A chart recorder moves its pen by a cord that runs round two pulleys. This part carries both pulleys and the motor.

Datum: midway between the recorder's two uprights, on the line of the pulley axes.

- Uprights: 6 mm thick, outer faces 332 mm apart, tops level. M3 threads in the tops at x ±163, y -8 and 12.
- Pulley axes: x ±144, y 0. The cord runs 10 mm below the tops of the uprights.
- Right pulley: on the shaft of a 25 mm gear motor that stands above, with a 7.9 mm boss and two M3 threads at y ±8.5.
- Left pulley: on a stud with an 8.03 mm shank, 6 mm long.
- Cord tension: 10 N in each strand. Sag must stay under 0.2 mm so that the cord stays level.
- 150 a year.

A flat bar across the uprights does the whole job. It is 332 × 36 mm, flush with their outer faces.

The stud sets the thickness: its pressed shank is 6 mm long, so the plate is 6 mm. That is also stiff enough. Each pulley is pulled inward by two strands, 20 N, acting 13 mm below the plate's middle. The moment is 260 N mm, and over 288 mm it bows the plate by 0.06 mm.

The two pulley seats are equal 8 mm bores. One centres the motor's boss, the other grips the stud. Since the cord must run true between them, they are reamed in a jig after the outline is laser-cut. The six other holes are 3.4 mm clearance holes: four for screws down into the uprights and two for screws up into the motor.

Aluminium reams easily and needs no paint in a dry recorder.

The model, in build123d:

```python
"""Pen bridge. Its underside lies on z = 0, and the brief's datum, on the line of the pulley axes, at y = 64."""

import math
from build123d import *

def grid(us, vs):
    return [(u, v) for v in vs for u in us]


def both(v, about=0):
    return about - v, about + v


CLEAR = {2: 2.4, 3: 3.4, 4: 4.5, 5: 5.5}
PLATE_T = 6
CHEEK_X = 160
CHEEK_T = 6
PULLEY_X = 144
PULLEY_Y = 64
BRIDGE_SCREWS = (56, 76)
AXES = {"x": (1, 0, 0), "y": (0, 1, 0), "z": (0, 0, 1)}
CUT = Mode.SUBTRACT


def rect(u0, u1, v0, v1, r=0):
    return outline((u0, v0, r), (u1, v0, r), (u1, v1, r), (u0, v1, r))


def discs(d, *centres):
    with BuildSketch() as sketch:
        with Locations(*(centres or [(0, 0)])):
            Circle(d / 2)
    return sketch.sketch


def outline(*corners):
    """A closed outline through (u, v) or (u, v, radius)."""
    points, ends = [Vector(*c[:2]) for c in corners], []
    with BuildSketch() as sketch:
        with BuildLine():
            for k, (p, c) in enumerate(zip(points, corners)):
                a, b, r = (points[k - 1] - p).normalized(), (points[(k + 1) % len(points)] - p).normalized(), c[2] if len(c) > 2 else 0
                half = math.radians(a.get_angle(b)) / 2
                ends.append((p + a * (r / math.tan(half)), p + b * (r / math.tan(half))))
                if r:
                    ThreePointArc(ends[-1][0], p + (a + b).normalized() * (r / math.sin(half) - r), ends[-1][1])
            for (_, a), (b, _) in zip(ends, ends[1:] + ends[:1]):
                if (b - a).length > 1e-6:
                    Line(a, b)
        make_face()
    return sketch.sketch


def pad(axis, a, b, *sketches, mode=Mode.ADD):
    plane = {"x": Plane.YZ.offset(min(a, b)), "y": Plane.XZ.offset(-min(a, b)), "z": Plane.XY.offset(min(a, b))}[axis]
    for sketch in sketches:
        extrude(plane * sketch, amount=abs(b - a), dir=AXES[axis], mode=mode)


def pocket(axis, a, b, *sketches):
    pad(axis, a, b, *sketches, mode=CUT)


def holes(axis, a, b, d, *centres):
    pocket(axis, a, b, discs(d, *centres))


CHEEK_MIDDLE = CHEEK_X + CHEEK_T / 2


def pen_motor_screws():
    return [(PULLEY_X, PULLEY_Y + y) for y in both(8.5)]


with BuildPart() as bridge:
    pad("z", 0, PLATE_T, rect(*both(CHEEK_X + CHEEK_T), 48, 84, 3))
    holes("z", 0, PLATE_T, 8, *grid(both(PULLEY_X), [PULLEY_Y]))
    holes("z", 0, PLATE_T, CLEAR[3], *grid(both(CHEEK_MIDDLE), BRIDGE_SCREWS), *pen_motor_screws())

result = bridge.part
```
